Please design the lengthwise web that carries one side of a swivelling drive module in a low 3 t vehicle. Lengths are from the vehicle's middle, heights from the floor.

- It runs from a bulkhead face at 188 to an end rail face at 872. Both have a slot 10.6 wide and 20.6 high, centred at 315 high.
- A cross rib's tab, 10 thick and 20 high, enters from the side at 540, also at 315.
- The deck rests on it at 348.
- The module's fixed plate, 380 long, joins its side at 303 to 323 high, centred at 450.
- Below that a carrier turns about 450, with a radius of 250 and its top at 272. The web's near face is 190 from that axis.
- A caster's pad joins it from 630 to 872, with its underside at 200.
- A cable grommet, 90 x 44 oval, sits at 690, 314 high.

Worst upward load from the module: 13.7 kN on this web. We need 120 a year.

The web has to pass over a turning carrier and still reach down to the caster's pad, so it has two depths. Over the module its lower edge is at 280, which leaves 8 mm above the carrier. In the web's plane the carrier reaches to about 612, so at 630 the edge can drop to 200. A 20 mm radius eases that inner corner.

I cut it from 10 mm S355 by laser; slots, tabs and cable opening come in the same cut, and the tabs set its place for welding.

The shallow part is 68 mm deep. With 13.7 kN spread over 380 mm and the ends simply supported, the moment is about 1.6 kNm. At the rib's slot that gives about 210 MPa, without counting help from the module's plate or the rib. S355 carries it; S235 would have little left. The cable opening lies in the 148 mm deep part.

The model, in FreeCAD:

```python
"""Girder. Shallow over the drive module, deep beside the caster."""

import FreeCAD as App
import Part
from FreeCAD import Vector

LENGTH = 1800
FRAME_TOP = 348
HALF_L = LENGTH / 2
WEB_T, TAB_H, TAB_PLAY, TAB_Z = 10, 20, 0.6, 315
RAIL_INSET, RAIL_Z = 18, 200
RAIL_X = HALF_L - RAIL_INSET - WEB_T
BULKHEAD_X = 178
GIRDER_Z = 280
GIRDER_STEP = 630
RIB_X = 535
DUCT_W = 90
DUCT_H = 44
DUCT_Z = 314
DUCT_X = 690


def tab(x, way):
    """The corners of a locating tab on an upright edge, from below."""
    return [Vector(x, TAB_Z - TAB_H / 2), Vector(x + way * WEB_T, TAB_Z - TAB_H / 2), Vector(x + way * WEB_T, TAB_Z + TAB_H / 2), Vector(x, TAB_Z + TAB_H / 2)]


def slot(x, y, width, height):
    """A face with round ends, centred on (x, y)."""
    r = height / 2
    left, right = x - width / 2 + r, x + width / 2 - r
    return Part.Face(Part.Wire([
        Part.LineSegment(Vector(left, y - r), Vector(right, y - r)).toShape(),
        Part.Arc(Vector(right, y - r), Vector(right + r, y), Vector(right, y + r)).toShape(),
        Part.LineSegment(Vector(right, y + r), Vector(left, y + r)).toShape(),
        Part.Arc(Vector(left, y + r), Vector(left - r, y), Vector(left, y - r)).toShape(),
    ]))


start = BULKHEAD_X + WEB_T
corners = [Vector(start, GIRDER_Z), Vector(GIRDER_STEP, GIRDER_Z), Vector(GIRDER_STEP, RAIL_Z), Vector(RAIL_X, RAIL_Z), *tab(RAIL_X, 1), Vector(RAIL_X, FRAME_TOP),
           Vector(start, FRAME_TOP), *reversed(tab(start, -1))]
girder = Part.Face(Part.makePolygon(corners + corners[:1])).extrude(Vector(0, 0, WEB_T))
step = Vector(GIRDER_STEP, GIRDER_Z, WEB_T / 2)
girder = girder.makeFillet(20, [e for e in girder.Edges if e.CenterOfMass.distanceToPoint(step) < 0.01])

rib_slot = Part.makeBox(WEB_T + TAB_PLAY, TAB_H + TAB_PLAY, WEB_T,
                        Vector(RIB_X - TAB_PLAY / 2, TAB_Z - (TAB_H + TAB_PLAY) / 2, 0))
duct = slot(DUCT_X, DUCT_Z, DUCT_W, DUCT_H).extrude(Vector(0, 0, WEB_T))
girder = girder.cut([rib_slot, duct])

result = girder
Part.show(result)
```
